Background: a tilting fan pod is driven at the front of its servo and needs a second, free-turning support on the servo's rear stub.

Measured from the tilt axis, and from the end face of the pod's shelf:
- The shelf's end face spans 27 to 35 mm above the axis. It has two M3 threads, 31 mm up and 10 mm apart.
- The servo's stub is 5 mm in diameter and 3.8 mm long, with an M3 thread in its end. Its shoulder, 7.6 mm in diameter, ends 1 mm beyond the plane of the shelf's face.
- Screw heads on the servo stand 17 mm from the axis; keep inside that on their side.
- Load: 31 N across the axis. Motion: ±30°, without noticeable play.
- 48 a year, used in dry air.

Tilting without play asks for a ball bearing. A 695, 5 x 13 x 4 mm, fits the stub, and 31 N is a light load for it. Its seat has to be a press fit, 12.99 mm, which a bored metal part holds and a printed one doesn't. So the link is milled from 6061.

A plate 20 mm wide and 3 mm thick rises from the axis to the shelf's top at 35 mm, with two 3.4 mm screw holes. Round the axis stands a boss 20 mm in diameter and 5 mm high, inside the 17 mm radius. It leaves 3.5 mm of wall round the bearing.

A 1 mm lip bored to 11 mm stops the outer ring and clears the stub's shoulder. The bearing goes in from outside, and a flanged screw in the stub then holds its inner ring.

Boss, outline, seat and holes are cut from one side in one clamping, so the seat stands true to the screw holes. The gripping stock is then faced off.

The model, in build123d:

```python
"""Idler link. Lies flat: z = 0 is the face against the shelf, y points to the shelf."""

from build123d import *

M3_CLEAR = 3.4
EDGE = 0.3
CORNER_R = 3
BEARING_D = 13
BEARING_W = 4
BEARING_SEAT = BEARING_D - 0.01  # N7; the lip and the idler screw keep the bearing in
LINK_W, LINK_T, LINK_BOSS_D, LINK_LIP, LINK_LIP_D, LINK_SCREW_Y = 20, 3, 20, 1, 11, 5
SHELF_TOP = 35
SHELF_T = 8
LINK_SCREW_Z = SHELF_TOP - SHELF_T / 2
LOW = (Align.CENTER, Align.CENTER, Align.MIN)
LINK_SPOTS = [(LINK_SCREW_Y, LINK_SCREW_Z), (-LINK_SCREW_Y, LINK_SCREW_Z)]

with BuildPart() as link:
    with BuildSketch() as plate:
        Rectangle(LINK_W, SHELF_TOP, align=(Align.CENTER, Align.MIN))
        fillet(plate.vertices().group_by(Axis.Y)[-1], CORNER_R)
    extrude(amount=LINK_T)
    Cylinder(LINK_BOSS_D / 2, LINK_LIP + BEARING_W, align=LOW)
    with Locations((0, 0, LINK_LIP + BEARING_W)):
        CounterBoreHole(LINK_LIP_D / 2, BEARING_SEAT / 2, BEARING_W)
    chamfer(link.edges().filter_by(GeomType.CIRCLE).group_by(Axis.Z)[-1].sort_by(SortBy.RADIUS)[0], EDGE)
    with Locations(*[(y, z, LINK_T) for y, z in LINK_SPOTS]):
        Hole(M3_CLEAR / 2)

result = link.part
```
